- Cross wall in the upright exhaust silencer of a generator set with a 183 kW diesel engine. Two such walls divide it into three chambers.
- Heights are from the silencer's floor, offsets from its axis.
- Shell: 396 mm inside, 2 mm stainless sheet. The walls stand at 240 and 540 mm.
- Inlet pipe: 101.6 mm outside, offset 95 mm, fixed at the silencer's top and ending at 139 mm. The wall steadies it sideways.
- Tail pipe: 101.6 mm outside, offset 95 mm to the opposite side, fixed at the top and ending at 380 mm.
- Gas must pass from chamber to chamber with more area than the exhaust pipe's 94.4 mm bore gives.
- The whole exhaust line loses an estimated 0.065 bar; one wall sees no more.
- Hot exhaust gas, condensate, and a heating cycle at every start.
- 600 a year.

One flat disc serves both levels, so there is one drawing and one laser program. It is stainless 304, because hot gas and condensate would rust mild steel, and 2 mm thick like the shell it is welded to. At 395.6 mm across it drops into the shell with 0.2 mm all round.

Two 102 mm holes, 95 mm each side of the middle, guide the pipes. They are not welded here: fixed only at the top, the pipes can grow lengthwise as they heat. At the lower level the tail pipe's hole stays open and simply adds passage.

Sixteen 36 mm holes carry the gas: 16 x 1,018 = 16,300 mm², against 7,000 mm² in the exhaust pipe. They lie in rows of five and three on each side of the pipes, with 14 mm of sheet between neighbours.

The full 0.065 bar on 0.123 m² would be 0.8 kN, or 0.6 N per mm of rim.

The model, in FreeCAD:

```python
"""Silencer baffle. z = 0 is its underside, which stands 240 or 540 mm above the silencer's floor."""

import FreeCAD as App
import Part
from FreeCAD import Vector

SHEET = 2
EXHAUST_D = 101.6
PIPE_PLAY = 0.4
SILENCER_D = 400
SILENCER_PORT = 95
SILENCER_HOLE_D, SILENCER_HOLES = 36, {95: (5, 50), 145: (3, 50)}  # rows on each side of the pipes


def disc(d, u=0, v=0):
    return Part.makeCylinder(d / 2, SHEET, Vector(u, v, 0))


def row(count, pitch):
    return [pitch * (k - (count - 1) / 2) for k in range(count)]


def silencer_ports():
    return [disc(EXHAUST_D + PIPE_PLAY, x) for x in (-SILENCER_PORT, SILENCER_PORT)]


baffle = disc(SILENCER_D - 2 * SHEET - PIPE_PLAY)
holes = [disc(SILENCER_HOLE_D, x, side * y) for side in (-1, 1) for y, spec in SILENCER_HOLES.items() for x in row(*spec)]

result = baffle.cut(silencer_ports() + holes)
Part.show(result)
```
